This part locks the elevation of a throwing head to a fixed slotted plate.

- Datum: the middle of its seat, a flat on the head's back; u runs down the back, v stands out from it.
- Under the seat's 2 mm skin lies a steel bracket with M6 threads at u ±22. The skin itself may carry no bending.
- One side face slides on the slotted plate. Two bought screws reach through that plate's slot and must find thread here: the knob's M10 stud at u 0, v 38, and an M8 shoulder screw with a drag spring at u 45, v 34.
- The knob clamps with about 1,500 N; the spring presses with 160 N.
- Load: 190 N along the back, at the knob.
- The user turns the knob daily.
- Needed: 600 a year.

Threads that are used daily want steel and depth. A 12 mm plate of S235 gives both screws more than one diameter of thread, with no inserts. The outline is laser-cut, and the flat face slides on the slotted plate as it comes.

The fixing runs edgewise. Two 6.6 mm holes are drilled through the lug's full height of 52 mm, at u ±22, so long M6 screws pull it through the skin onto the bracket. They leave 2.7 mm of steel on each side, enough for a clearance hole.

A load of 190 N at 38 mm height tips the lug with 7.2 N m. Over 44 mm between screws that is 164 N, which is little for M6.

The foot is 72 mm long. Above it the plate reaches out to u 59 on one side only, to put 14 mm of steel round the drag screw's centre.

The part in CadQuery (millimetres):

```python
"""Head lug. x is u and y is v, both from the datum; z = 0 is the face that slides on the slotted plate."""

import math
import cadquery as cq

CLEAR = {3: 3.4, 4: 4.5, 5: 5.5, 6: 6.6, 8: 9, 10: 11}  # clearance holes, by thread


def sin(angle):
    return math.sin(math.radians(angle))


def cos(angle):
    return math.cos(math.radians(angle))


def polar(r, angle, about=(0, 0)):
    return about[0] + r * cos(angle), about[1] + r * sin(angle)


def both(v):
    return v, -v


def side(place):
    """The (y, z) of a place."""
    return place.toTuple()[0][1:]


OUTLET = (-345, 523)
ELEVATION = 25
HEAD = cq.Location((0, *OUTLET), (1, 0, 0), -ELEVATION)
FACE_DEEP = 30
PIVOT_LOCAL = (108, 160)
PIVOT = side(HEAD * cq.Location((0, *PIVOT_LOCAL)))
SHELL = [(FACE_DEEP + 2, -260), (82, -260, 80), (407, -60, 180), (470, 159, 180), (390, 331, 25), (FACE_DEEP + 2, 268)]
LUG_T = 12
LUG_RISE = 38
LUG_SCREWS = both(22)
LUG_TOP = LUG_RISE + 14
DRAG_SPAN = 45


def along(a, b, share=0.5):
    """A place in the head on the line from a to b of its side view: y runs along the line, and z points to its left."""
    way = cq.Vector(0, b[0] - a[0], b[1] - a[1])
    origin = cq.Vector(0, a[0], a[1]) + way * share
    return cq.Location(cq.Plane(origin, cq.Vector(1, 0, 0), cq.Vector(1, 0, 0).cross(way)))


LUG = along(SHELL[3], SHELL[2])
KNOB = side(HEAD * LUG * cq.Location((0, 0, LUG_RISE)))
KNOB_R, KNOB_ANGLE = math.dist(KNOB, PIVOT), math.degrees(math.atan2(KNOB[1] - PIVOT[1], KNOB[0] - PIVOT[0]))
DRAG_TURN = math.degrees(2 * math.asin(DRAG_SPAN / 2 / KNOB_R))
DRAG = polar(KNOB_R, KNOB_ANGLE - DRAG_TURN, PIVOT)
DRAG_ON_LUG = side((HEAD * LUG).inverse * cq.Location((0, *DRAG)))

lug = (
    cq.Workplane("XY")
    .polyline([(-36, 0), (36, 0), (DRAG_SPAN + 14, 18), (DRAG_SPAN + 14, LUG_TOP), (-36, LUG_TOP)])
    .close()
    .moveTo(0, LUG_RISE)
    .circle(10 / 2)
    .moveTo(*DRAG_ON_LUG)
    .circle(8 / 2)
    .extrude(LUG_T)
)
for x, y, r in [(DRAG_SPAN + 14, 18, 10), (DRAG_SPAN + 14, LUG_TOP, 14), (-36, LUG_TOP, 8)]:
    lug = lug.edges("|Z").edges(cq.selectors.NearestToPointSelector((x, y, LUG_T / 2))).fillet(r)

screws = (
    cq.Workplane("XZ", origin=(0, 0, LUG_T / 2))
    .pushPoints([(x, 0) for x in LUG_SCREWS])
    .circle(CLEAR[6] / 2)
    .extrude(-LUG_TOP)
)

result = lug.cut(screws)
```
